A drone's outer wing plugs into the centre section. This piece closes the centre section's left end. Measure back from the leading edge, along the joint.

- Two spar tubes end here, square to the joint: 28 mm outside diameter at 86 mm, and 16 mm at 160 mm. The outer wing's tubes slide inside them.
- The wing's inside is about 42 mm high at both tubes and 31 mm at 235 mm.
- One M4 screw, put in from above, must lock the outer wing. It passes through 4.2 mm holes in the rear tube, 13 mm inboard of the joint.
- It must hold 130 N outward, as when the aircraft is carried by the wings; half its weight with full payload is 114 N.
- An electrical socket, 26 x 11 mm and 14 mm deep, faces outboard at 235 mm.
- The outer wing's elevon turns on a 2 mm wire. Its hooked end lies in that wing's end face, from 293 to 303 mm, and only this piece's face keeps it from sliding out.
- Both skins are bonded to the edge.
- Make 100 a year.

The piece has three main jobs: hold the skins' edge in shape, keep the two tubes at their spacing, and anchor the locking screw. A flat plate cannot do the last, so I print it in PA12 with the other features grown on.

The rib is 3 mm thick. Sleeves 19 mm long, with walls of 2 mm, give the tubes bond length, and a 10 mm high bridge ties them together. Bores are 0.3 mm over the tubes.

An 11 mm upright boss crosses the rear tube at the screw. The head sits on a flat 11 mm above the tube's axis, and a threaded metal insert goes in from below. The screw is loaded across its shank by the tubes, so 130 N is little for an M4.

From the rear tube past the socket the rib is doubled to 6 mm, because the socket's opening takes over a third of the height there. Two oval windows lighten the rest. The rear one ends at 295 mm, so that the solid face behind it shuts in the hinge wire's hook.

The part in CadQuery (millimetres):

```python
"""Left seam rib."""

import math
import cadquery as cq

WING_Z = 472
GLUE = 0.1
BUTT = 0.18
SLIP = 0.3
LEAD_X, LEAD_SWEEP = 489, 30.4  # edges at the centreline
TRAIL_X, TRAIL_SWEEP = 40, 25.7
FOIL, REFLEX, REFLEX_AT = 0.1425, 0.4, 0.45  # 11% section; its mean line is arched ahead of this share of the chord and turned up behind it, which trims the wing
SEAM_Y, SEAM_GAP = 660, 0.8  # the seam is square to the leading edge
TIP_Y = 1036  # the winglet is bonded on here
SPARS = [(100, 28), (185, 16)]
LOCK_Y = -13
RIB_T = 3
PLUG_X = -235


def tan(degrees):
    return math.tan(math.radians(degrees))


def cos(degrees):
    return math.cos(math.radians(degrees))


def sin(degrees):
    return math.sin(math.radians(degrees))


def block(x0, x1, y0, y1, z0, z1):
    return cq.Workplane("XY").box(x1 - x0, y1 - y0, z1 - z0, centered=False).translate((x0, y0, z0))


def span():
    """At the seam's front end: x square to the leading edge, y along it."""
    return cq.Plane((LEAD_X - SEAM_Y * tan(LEAD_SWEEP), SEAM_Y, WING_Z), (cos(LEAD_SWEEP), sin(LEAD_SWEEP), 0), (0, 0, 1))


def chord_ends(y):
    """Leading and trailing edge."""
    return LEAD_X - y * tan(LEAD_SWEEP), TRAIL_X - y * tan(TRAIL_SWEEP)


def foil_squared(s):
    """The wing's aerofoil: the square of its height at the share s of its chord."""
    return s * (1 - s) * (1.1 - min(max(s, 0), 1)) / 1.1 / (1 + max(-s, s - 1, 0))


def camber(s, side):
    """How much fuller the wing's upper (1) or lower (-1) face is than the aerofoil."""
    return 1 + side * REFLEX * (REFLEX_AT - min(max(s, 0), 1))


def outside(x, y, z):
    """About how far a point lies outside the moulds, which shape the skins' inner face."""
    lead, trail = chord_ends(y)
    s = (lead - x) / (lead - trail)
    thick = (FOIL * (lead - trail)) ** 2 * foil_squared(s)
    rise = abs(z - WING_Z) / camber(s, 1 if z > WING_Z else -1)
    return math.sqrt(max(rise ** 2 - thick + max(x - lead, trail - x, 0) ** 2 + 45 ** 2, 0)) - 45


def reach_skin(path):
    """Where path(t), which starts inside and ends outside for t from 0 to 1, meets the moulds' surface."""
    low, high = 0, 1
    for _ in range(30):
        t = (low + high) / 2
        low, high = (t, high) if outside(*path(t)) < 0 else (low, t)
    return cq.Vector(*path(low))


def skin_normal(p, level=False):
    x, y, z = p.toTuple()
    d = 0.02
    return cq.Vector(
        outside(x + d, y, z) - outside(x - d, y, z),
        outside(x, y + d, z) - outside(x, y - d, z),
        0 if level else outside(x, y, z + d) - outside(x, y, z - d),
    ).normalized()


def skin_row(y, side, count=28):
    """Points and normals of the section at y, from its front to its rear."""
    start = sum(chord_ends(y)) / 2
    front, rear = (reach_skin(lambda t: (start + way * t, y, WING_Z + side * BUTT / 2)) for way in (1200, -1200))
    row = []
    for k in range(count + 1):
        x = (front.x + rear.x) / 2 + (front.x - rear.x) / 2 * cos(180 * k / count)
        p = front if k == 0 else rear if k == count else reach_skin(lambda t: (x, y, WING_Z + side * 300 * t))
        n = skin_normal(p, k in (0, count))
        row.append((p, cq.Vector(n.x, 0, n.z) * (1 / (1 - n.y ** 2))))
    return row


def closed(a, b):
    """Two curves that run the same way, joined at both ends."""
    return cq.Wire.assembleEdges([
        a,
        cq.Edge.makeLine(a.endPoint(), b.endPoint()),
        b,
        cq.Edge.makeLine(b.startPoint(), a.startPoint()),
    ])


def skin_edge(y, side, offset):
    points = [p + n * offset for p, n in skin_row(y, side)]
    return cq.Edge.makeSpline(points, parameters=list(range(len(points))))


OUTER = (440, TIP_Y + 20)


def wing_room(offset=-GLUE):
    """The inside of the straight wing, less the bond line, seen from the seam."""
    room = cq.Solid.makeLoft([closed(skin_edge(y, 1, offset), skin_edge(y, -1, offset)) for y in OUTER])
    return cq.Workplane(obj=room.moved(span().location.inverse))


def spar_x(k):
    """A spar's place behind the leading edge, square to it."""
    return -SPARS[k][0] * cos(LEAD_SWEEP)


PLUG_SIZE, LOCK_SEAT = (26, 11, 14), 11  # length, height, depth; the locking screw's seat above the spar's axis


def make_left_seam_rib():
    """A rib beside the seam, with sleeves for the tubes, a bridge between them and a window for the plug."""
    y0, y1 = -SEAM_GAP / 2 - RIB_T, -SEAM_GAP / 2
    sleeves = (-20, -1)
    play = [s[1] + SLIP for s in SPARS]
    room = wing_room()

    rib = room.intersect(block(-322, -4, y0, y1, -40, 40))
    for k in (0, 1):
        rib = rib.union(
            cq.Workplane("XZ", origin=(spar_x(k), sleeves[1], 0))
            .circle((play[k] + 4) / 2)
            .extrude(sleeves[1] - sleeves[0])
        )
    rib = rib.union(block(spar_x(1), spar_x(0), *sleeves, -5, 5))
    # doubled from the rear tube past the plug
    rib = rib.union(room.intersect(block(PLUG_X - PLUG_SIZE[0], spar_x(1) + 20, y0 - RIB_T, y1, -40, 40)))

    # boss for the locking screw
    rib = rib.union(
        cq.Workplane("XY", origin=(spar_x(1), LOCK_Y, -16)).circle(11 / 2).extrude(LOCK_SEAT + 16)
    )

    for k in (0, 1):
        rib = rib.cut(cq.Workplane("XZ", origin=(spar_x(k), 0, 0)).circle(play[k] / 2).extrude(40, both=True))
    rib = rib.cut(
        cq.Workplane("XY").box(PLUG_SIZE[0] + 0.4, 40, PLUG_SIZE[1] + 0.4).translate((PLUG_X, 0, 0))
    )
    for x, length, height in [(-42, 40, 20), (-280, 30, 10)]:
        rib = rib.cut(
            cq.Workplane("XZ", origin=(x, 0, 1)).ellipse(length / 2, height / 2).extrude(20, both=True)
        )

    lock = cq.Workplane("XY", origin=(spar_x(1), LOCK_Y, 0))
    rib = rib.cut(lock.circle(4.5 / 2).extrude(20))
    rib = rib.cut(lock.circle(5 / 2).extrude(-20))
    return rib


result = make_left_seam_rib()
```
